- Carries the cross rails and rack of a cutting gantry, on top of a steel tube 120 mm deep and 2,000 mm long with 4 mm walls. It is welded on.
- Datum: the middle of the tube's top; y runs to the rear.
- Two rails, 15 mm wide and 1,860 mm long, at y = −36 and +52, each with 31 M4 screws at 60 mm pitch. They must lie in one plane, and the front one needs a straight edge to set it against.
- Rack: ten M6 screws at 150.8 mm pitch, y = 24.5.
- End stops: M6 at x = ±851.5, y = −9 and 19.
- Two M12 × 1 switches stand upright at x = ±775, y = −5.
- The tube's top has a clearance hole under each hole that goes through: 10 mm under M6 threads and 6 mm pins, 15 mm under the switches.
- Load: 200 N down, 780 N along the rack.
- The shop's mill is too short for it; the grinder takes 2 m.
- 120 a year.

A 4 mm tube wall is too thin for these threads and too uneven for rails. A bright S235 flat, 1,900 × 120 × 12 mm, cures both. It is sawn to length and welded on. M6 and M12 then get 12 mm of thread, and the M4 holes can stay blind.

Welding bends the beam, so the true faces come afterwards. Two lands, 18 mm wide in front and 17 mm at the rear, both 0.5 mm deep, run the whole length and are ground in one setting, which puts both rails in one plane. Only these strips need grinding; the rack sits on the bright face.

Five reamed 6 mm holes at 420 mm pitch, y = −25.5, take pins behind the front rail, which is pushed against them. The rear rail has none: the carriage sets it as it is screwed down. That rail's edge comes within 0.5 mm of the pad's, so 120 mm is just wide enough.

CAD program (build123d, mm):

```python
"""Beam pad. The origin is the pad's centre, 6 mm above the middle of the tube's top."""

import math
from build123d import *

MODULE = 1.5
PINION_TEETH = 20
RACK_PITCH, PINION_R = math.pi * MODULE, MODULE * PINION_TEETH / 2
RACK_HOLE = 10.5
BEAM_FRONT = 433
BEAM_W = 120
BEAM_Y = BEAM_FRONT + BEAM_W / 2
RAIL_PIN = 6
RAIL_PIN_PITCH = 420
X_PINS = 5
RAIL_PITCH = 60
RAIL_15 = dict(w=15, h=15, waist=11, hole=4.5, head=7.5, sink=5.3, top=28, gap=4.3, wide=34, long=61.4, steel=39.4, bx=26, by=26, thread=4, deep=5)
BUFFER_H = 20
DOG_D = 20
COVER_T = 1.5
X_STROKE = 1400
PAD_T, PAD_LENGTH, LAND_W, LAND_DEPTH = 12, 1900, 18, 0.5  # the straightened beam is longer than the mill, so both rails' lands are ground in one setting
X_RAIL_HOLES = 31
X_RAIL_YS = (457, 545)
X_RACK_TEETH, X_RACK_HOLES, X_PINION_Y = 320, 10, 492
CARRIAGE_W = 200
X_STOP_Y = 498
X_STOP_SPREAD = 14
X_STOP_SCREW = 30
X_STOP_X = X_STROKE / 2 + CARRIAGE_W / 2 + COVER_T + BUFFER_H
X_DOG_X = 80
X_SENSOR_Y = 488
X_WARNING = 15
X_SENSOR_X = X_STROKE / 2 + X_DOG_X + DOG_D / 2 - X_WARNING
COARSE = {3: 0.5, 4: 0.7, 5: 0.8, 6: 1, 8: 1.25, 16: 2}
NZ = (0, 0, -1)
FOOT = (Align.CENTER, Align.CENTER, Align.MIN)
CORNER = (Align.MIN,) * 3
BOTH = (-1, 1)


def row(count, pitch, middle=0):
    return [middle + (k - (count - 1) / 2) * pitch for k in range(count)]


def corners(dx, dy, x=0, y=0):
    return [(x + sx * dx, y + sy * dy) for sx in BOTH for sy in BOTH]


def on(points, z=0):
    return [(x, y, z) for x, y in points]


def drill(spots, way, d, depth):
    """Round holes that enter at the spots and run the given way."""
    with Locations(*[Plane(origin=spot, z_dir=way) for spot in spots]):
        Cylinder(d / 2, depth, align=FOOT, mode=Mode.SUBTRACT)


def pointed(spots, way, d, depth):
    """Blind holes that end in the drill's point."""
    drill(spots, way, d, depth)
    with Locations(*[Plane(origin=Vector(spot) + Vector(way) * depth, z_dir=way) for spot in spots]):
        Cone(d / 2, 0, 0.3 * d, align=FOOT, mode=Mode.SUBTRACT)


def tap(spots, way, m, depth):
    """Blind threads, drilled three pitches deeper."""
    drill(spots, way, m, depth)
    pointed(spots, way, round(m - COARSE[m], 1), depth + 3 * COARSE[m])


def slab(x, y, z, mode=Mode.ADD):
    """A block between the limits given for each axis."""
    with Locations((min(x), min(y), min(z))):
        Box(abs(x[1] - x[0]), abs(y[1] - y[0]), abs(z[1] - z[0]), align=CORNER, mode=mode)


def rack_holes(teeth, count):
    return row(count, teeth * RACK_PITCH / count)


PAD_BOLTS = [(x, X_PINION_Y + PINION_R + RACK_HOLE - BEAM_Y) for x in rack_holes(X_RACK_TEETH, X_RACK_HOLES)] + corners(X_STOP_X + X_STOP_SCREW, X_STOP_SPREAD, 0, X_STOP_Y - BEAM_Y)
X_SENSORS = [(s * X_SENSOR_X, X_SENSOR_Y - BEAM_Y) for s in BOTH]
X_PIN_HOLES = [(x, (RAIL_15["w"] + RAIL_PIN) / 2) for x in row(X_PINS, RAIL_PIN_PITCH)]  # behind the front X rail; the carriage sets the rear one as it is screwed down
LANDS = [(y - BEAM_Y - LAND_W / 2, y - BEAM_Y + LAND_W / 2) for y in X_RAIL_YS]

top = PAD_T / 2
with BuildPart() as pad:
    Box(PAD_LENGTH, BEAM_W, PAD_T)
    for land in LANDS:
        slab((-PAD_LENGTH / 2, PAD_LENGTH / 2), land, (top - LAND_DEPTH, top), Mode.SUBTRACT)
    drill([(x, X_RAIL_YS[0] + y - BEAM_Y, top) for x, y in X_PIN_HOLES], NZ, RAIL_PIN, PAD_T)  # H7
    tap([(x, y - BEAM_Y, top - LAND_DEPTH) for x in row(X_RAIL_HOLES, RAIL_PITCH) for y in X_RAIL_YS], NZ, 4, 7.5)
    drill(on(PAD_BOLTS, top), NZ, 6, PAD_T)
    drill(on(X_SENSORS, top), NZ, 12, PAD_T)  # M12 x 1

result = pad.part
```
